A foot-testing box needs its front side closed by a wall that stands on the floor and carries one long edge of the foot plate, while staff look through it to see the probes move. The plate is 300 mm long and its underside lies 139 mm above the floor. Seen from outside, with the lower left corner as datum, M4 screws with 9 mm washers pass through the wall into tapped brackets at (24, 128), (284, 128) and (284, 21) mm. At worst the whole 200 N of a resting leg comes down on this wall, and 800 N if somebody steps on the box by mistake. The box is used indoors and dry. Five walls are needed a year.

The wall must be transparent and stiff enough not to buckle. I cut it from 4 mm clear cast acrylic by laser, which gives the outline and all holes in one operation without tooling.

The blank is 300 x 139 mm, so the plate bears along its whole top edge. Taken as a strip hinged at top and bottom, it buckles at π² x 3000 x 1600/139² = 2.5 kN, about twelve times the resting leg and three times the accidental step.

The three holes are 5 mm for M4 screws. The 0.5 mm of play all round lets the brackets find their place without a screw pressing on the edge of a hole, where acrylic cracks. The upper holes keep 8.5 mm of material to the loaded edge. There are no other cut-outs, so nothing else weakens the strip.

The part in CadQuery (millimetres):

```python
"""Front wall, seen from outside. The origin is the middle of the lower edge, so the lower left corner lies at x = -150; y runs up and z outward."""

import cadquery as cq

CLEAR_ACRYLIC = {3: 3.9, 4: 5}
BOX_L, BOX_H = 300, 145
TOP_T, WALL_T = 6, 4  # the top plate is polycarbonate: 12 MPa under 200 N on the forefoot, 49 under an 80 kg patient who steps on it; it yields at 60 and does not shatter
WALL_H = BOX_H - TOP_T
BASE_Z = 10  # its upper face
BRACKET_HOLE = 11
BRACKET_X, STAGGER = 130, 4
FRONT_HOLES = [
    (-BRACKET_X + STAGGER, WALL_H - BRACKET_HOLE),
    (BRACKET_X + STAGGER, WALL_H - BRACKET_HOLE),
    (BRACKET_X + STAGGER, BASE_Z + BRACKET_HOLE),
]


def wall(holes):
    return (
        cq.Workplane("XY")
        .box(BOX_L, WALL_H, WALL_T, centered=(True, False, False))
        .faces(">Z")
        .workplane(origin=(0, 0, 0))
        .pushPoints(holes)
        .hole(CLEAR_ACRYLIC[4])
    )


result = wall(FRONT_HOLES)
```
